Turn the knob's 60° into a straight stroke of 20 mm, and pass the same turn on to a switch shaft. Datum: the knob's axis and the end face of its hub, depth measured backward.

The hub offers two drive dogs above and below the axis, between radii 6.35 and 8.9 mm, 8 mm wide and 3.7 mm long. Two snap legs at x ±7, 1.5 × 6 mm, have barbs that reach out to x ±8.35 and catch 8.8 mm deep. A slide lies from 9.3 to 12.8 mm deep; its upright slot is 8.3 mm wide, and must be driven at 20 mm radius, from 30° on one side of straight down to 30° on the other. Seen from the front, the dogs and legs stand as given here when the slot is driven at 30° to the right; from there the knob turns clockwise. The shaft is 6 mm square and starts 2.2 mm deep. A fixed plate lies 13.1 mm deep.

A hand may force the knob with 4 N·m against a stop. It works inside a closed box; 30,000 a year.

At either end of the stroke the lever is 20 × cos 30° = 17.3 mm, so 4 N·m puts 231 N on the drive pin. I mould the crank in PA6-GF30 for that load.

The pin is 8.2 mm at its root and about 8.0 mm where it meets the slot. It ends 12.6 mm deep, just clear of the plate. Where it leaves the 4 mm arm, the force acts 7 mm away and the stress is about 32 MPa. A bore of 3.6 mm cores the pin, so that it does not sink.

The dogs sit in slots with 0.1 mm of play and carry the torque; the snap legs only hold the crank on. Their windows leave 0.9 mm inside each leg, so the legs can bend inward as the barbs pass.

A central block, 8.6 mm deep, holds the square shaft in a blind hole 7 mm long. All holes draw straight.

CAD program (OpenSCAD, mm):

```openscad
// Crank. z = 0 is the end face of the knob's hub, and depth runs toward -z.
// HUB_END and SLIDE_Z alone count from a zero 2.7 mm in front of that face.

$fn = 96;

eps = 0.01;
DRAFT = 1;
FINE = 0.6;
PLAY = 0.3;
THROW = 60;  // the knob's turn, in degrees
HUB_D = 18;
HUB_END = -2.7;
LEG_X = 7;
LEG_T = 1.5;
LEG_W = 6;
LEG_L = 8.6;
BARB = 0.6;
CRANK_R = 20;
CRANK_PIN = 8;
CRANK_T = 4;
DOG_W = 8;
SLIDE_Z = -12;
SLIDE_T = 3.5;
SHAFT = 6;

angle = THROW / 2 - 90;
end = SLIDE_Z - SLIDE_T + 0.2 - HUB_END;

// A round boss or hole along z: d across at start, drafted toward end.
module peg(d, start, end, draft = DRAFT) {
    length = abs(end - start);
    translate([0, 0, start])
        rotate([end < start ? 180 : 0, 0, 0])
            cylinder(h = length, r1 = d / 2, r2 = d / 2 - length * tan(draft));
}

// Extrudes each convex outline down from z = 0 and drafts its sides.
// A cutter stands over its mouth by "over".
module drafted(length, draft = DRAFT, over = 0) {
    for (i = [0 : $children - 1])
        hull() {
            translate([0, 0, -eps])
                linear_extrude(eps + over)
                    children(i);
            translate([0, 0, -length])
                linear_extrude(eps)
                    offset(delta = -length * tan(draft))
                        children(i);
        }
}

// Two sectors of the knob's hub, which turn the crank
module dog_slots(grow = 0.1) {
    depth = CRANK_T + eps;
    intersection() {
        drafted(depth, FINE, eps)
            square([DOG_W + 2 * grow, 2 * HUB_D], center = true);
        difference() {
            drafted(depth, FINE, eps)
                circle(HUB_D / 2 - 0.1 + grow);
            drafted(depth + eps, -FINE, 2 * eps)
                circle(LEG_X - LEG_T / 2 + 0.1 - grow);
        }
    }
}

module arm() {
    tip = 25 / 2 - CRANK_R / tan(72);
    drafted(CRANK_T, FINE) {
        circle(13.5);
        rotate(angle)
            hull()
                for (x = [0, CRANK_R])
                    translate([x, 0])
                        circle(d = 12.5);
        rotate(angle)
            polygon([[0, -25 / 2], [CRANK_R, -tip], [CRANK_R, tip], [0, 25 / 2]]);
    }
}

module crank() {
    difference() {
        union() {
            arm();
            drafted(LEG_L)
                offset(r = 3)
                    square([20 - 2 * 3, 11 - 2 * 3], center = true);
            rotate(angle)
                translate([CRANK_R, 0, 0])
                    peg(CRANK_PIN + 0.2, 0, end, FINE);
        }

        rotate(angle)
            translate([CRANK_R, 0, 0])
                peg(3.6, end - eps, -2);

        for (side = [-1, 1])
            translate([side * (LEG_X - (BARB + 0.2) / 2), 0, 0])
                drafted(LEG_L + eps, FINE, eps)
                    square([LEG_T + BARB + 0.4, LEG_W + 2 * PLAY], center = true);

        translate([0, 0, -LEG_L])
            mirror([0, 0, 1])
                drafted(LEG_L - 1.6, FINE, eps)
                    square(SHAFT + 0.25, center = true);

        dog_slots();
    }
}

crank();
```
